A screwed bonnet closes the neck of a coolant valve, and this ring must make that joint tight at 15 bar with water or 15% glycol between 5 and 40 °C. It sits around the bonnet's 10.6 mm nose, inside a 13.3 mm bore; the nose lands metal to metal, which closes the pocket to a height of 0.8 mm. The joint is static and is screwed up once, on 3,000 valves a year.

Because the metal faces meet, the pocket's height is fixed and only the ring's own height decides the squeeze; its volume decides how full the pocket gets. PTFE suits the coolant and flows cold, but it hardly compresses, so an overfull pocket would hold the nose off its ledge.

I turn the ring 12.6 mm outside, 10.6 mm inside and 1 mm high. Closing the bonnet takes 0.2 mm off the height, a fifth, and the ring spreads to about 13.05 mm. It then fills 90% of the pocket's section: (13.05² − 10.6²)/(13.3² − 10.6²). The closed pocket leaves it little room to creep. A plain rectangular section is simple to turn from rod.

The model, in CadQuery:

```python
"""Bonnet gasket."""

from math import sqrt
import cadquery as cq

NOSE_D, GASKET_H = 10.6, 0.8  # the nose carries the gasket, which is drawn squeezed by a fifth
FREE_GASKET = (12.6, NOSE_D, 1)  # as turned: outside, bore, height


def ring(d, bore, height):
    return cq.Workplane("XY").circle(d / 2).circle(bore / 2).extrude(height)


outside, bore, height = FREE_GASKET

result = ring(sqrt(bore ** 2 + (outside ** 2 - bore ** 2) * height / GASKET_H), bore, GASKET_H)
```
